Above the stage of a microscope, a cast hood turns the lamp's beam downward. Its underside is open and needs a floor that carries a lens and an iris.

Datum: the vertical beam's axis; x toward the lamp; z = 0 at the hood's lower rim.

- Opening: inner front face at x = -49.5 with R17.5 corners, sides at y = ±35.5, and a bracket's edge at x = 50 behind.
- Three bosses with M3 threads, ending at z = 2: (-45.5, 0), (42, ±31). The floor must not hang below the rim.
- On top: a glued lens, 50 mm across, 26 g, flat side down, centred on the beam.
- Below: a glued iris with a 60 mm flange, opening to 36 mm, which the user turns lightly by hand.
- Visible from below, white like the hood; wiped with ethanol.
- 2,000 a year, removable for cleaning the mirror.

The load is a lens, an iris and a light touch, so a flat sheet does. It is laser cut from 2 mm aluminium 5052-H32 and painted white. At 2 mm it fills the step between the bosses and the rim exactly and finishes flush.

The outline measures 98.9 x 70.4 mm with R17.2 front corners, which keeps a gap of 0.3 mm to the hood and to the bracket behind. The floor drops in without fitting, and the gap stays narrow to the eye.

The hole on the beam is 46 mm. It leaves the lens a 2 mm ledge all round and the iris flange 7 mm for glue, and it is wider than the iris's 36 mm, so it never trims the light.

Three 3.4 mm holes take the screws. The front one keeps 2 mm of metal to the edge.

CAD program (CadQuery, mm):

```python
"""Hood floor. Here z = 0 is the height at which the beam turns down, 39 mm above the hood's lower rim."""

import cadquery as cq

HOOD_FRONT = -52
HOOD_HALF = 38
HOOD_LOW = -39
CLEARANCE = {3: 3.4}

HOOD_WALL = 2.5
TONGUE_X = 50
FLOOR_SCREWS = [(-45.5, 0), (42, -31), (42, 31)]

w = HOOD_WALL + 0.3
front = HOOD_FRONT + w
rear = TONGUE_X - 0.3

floor = (
    cq.Workplane("XY", origin=(0, 0, HOOD_LOW))
    .center((front + rear) / 2, 0)
    .rect(rear - front, 2 * (HOOD_HALF - w))
    .extrude(2)
    .edges("|Z and <X")
    .fillet(20 - w)
    .faces(">Z")
    .workplane(origin=(0, 0, 0))
    .hole(2 * 23)
    .pushPoints(FLOOR_SCREWS)
    .hole(CLEARANCE[3])
)

result = floor
```
